- Outer half of a telescopic arm that carries a patient's forearm support.
- Datum: elbow end z = 0, x up, y away from the machine's head.
- A 21.7 mm square slider on a 20 mm tube runs inside.
- An M4 screw head, 7 mm across, stands 4 mm out of that tube's +y side. It must stop the travel at 150 mm, head centre from z = 56 to 206.
- A clamp with a 25.2 mm square opening, 3 mm corners, slips over the far end from z = 240. A bush butts against that end at z = 270. M4 pegs enter both sides at z = 251.
- A saddle plate, 19 mm wide, is joined below from z = 85 to 172; a 6 mm screw tip comes up through it at z = 96.
- Bending up to 45 N m in the vertical plane, twist 9 N m.
- Indoor, wiped; 250 yearly.

Slider and clamp fit a standard 25 mm square tube with 1.5 mm wall, so the arm is sawn from 304 stock. It welds to the saddle and needs no paint, which the sliding parts and the clamp would scrape.

The tube is 270 mm long. A slot 157.1 × 7.4 mm in the +y wall guides the stop screw's head, and its ends limit the travel to 150 mm. In a side wall it lies on the neutral axis of vertical bending, where it costs almost no strength. Only 38 mm of it reaches past the saddle toward the clamp, so the twist crosses a short stretch of open section.

Bending of 45 N m gives 46 MPa in the plain tube and about 63 MPa across the 9 mm hole in the floor at z = 96, which clears the screw tip. 304 yields at 205.

That hole goes through the floor only, where the saddle covers it. The top wall has no holes: none would meet another part, each would let dirt in on the slider, and one at z = 96 would raise the stress there to 67 MPa.

Peg holes of 4.3 mm pass both side walls at z = 251.

The part in build123d (millimetres):

```python
"""Outer arm."""

from functools import cache
from build123d import *

OUTER_ARM = 25
ARM_WALL = 1.5
ARM_CORNER = 3
OUTER_ARM_X, INNER_ARM_X = (50, 320), (196, 600)
PIVOT_X = 146
LENGTH_RANGE = (-100, 50)
SLIDER_SPIGOT = 20
LENGTH_STOP_X = INNER_ARM_X[0] + SLIDER_SPIGOT / 2
CLAMP_SCREWS_X = (301, 332)
PEG_HOLE_D = 4.3
LOW = (Align.CENTER, Align.CENTER, Align.MIN)
HIGH = (Align.CENTER, Align.CENTER, Align.MAX)
CUT = Mode.SUBTRACT


def facing(point, out, x=None):
    """A place on a face, with z pointing out of it."""
    return Plane(point, x_dir=x, z_dir=out).location


def bore(d, depth):
    """A plain hole, down from each of the current places."""
    Cylinder(d / 2, depth, align=HIGH, mode=CUT)


def rounded(size, corner, z, mode=Mode.ADD, grow=0):
    """A rectangle with round corners, grown all round by half of grow, between two heights."""
    with BuildSketch(Plane.XY.offset(z[0]), mode=Mode.PRIVATE) as section:
        RectangleRounded(size[0] + grow, size[1] + grow, corner)
    extrude(section.sketch, z[1] - z[0], mode=mode)


def tube(size, wall, corner, length):
    rounded(size, corner, (0, length))
    if corner > wall:
        rounded(size, corner - wall, (0, length), CUT, -2 * wall)
    else:
        Box(size[0] - 2 * wall, size[1] - 2 * wall, length, align=LOW, mode=CUT)


STOP_HEAD_D = 7  # head of the M4 screw that runs in the outer tube's slot
LENGTH_SLOT_X, LENGTH_SLOT = LENGTH_STOP_X + sum(LENGTH_RANGE) / 2, (LENGTH_RANGE[1] - LENGTH_RANGE[0] + STOP_HEAD_D + 0.1, STOP_HEAD_D + 0.4)


@cache
def make_outer_arm():  # z runs along the arm, x is up and y points away from the head
    along = lambda x: x - OUTER_ARM_X[0]
    with BuildPart() as arm:
        tube((OUTER_ARM, OUTER_ARM), ARM_WALL, ARM_CORNER, along(OUTER_ARM_X[1]))
        with Locations(facing((-OUTER_ARM / 2, 0, along(PIVOT_X)), (-1, 0, 0))):
            bore(9, 2 * ARM_WALL)  # through the floor only, for the tip of the pivot screw
        with Locations(facing((0, OUTER_ARM / 2, along(CLAMP_SCREWS_X[0])), (0, 1, 0))):
            bore(PEG_HOLE_D, OUTER_ARM)
        with BuildSketch(Plane.XZ.offset(-OUTER_ARM / 2)):
            with Locations((0, along(LENGTH_SLOT_X))):
                SlotOverall(*LENGTH_SLOT, rotation=90)
        extrude(amount=2 * ARM_WALL, mode=CUT)
    return arm.part


result = make_outer_arm()
```
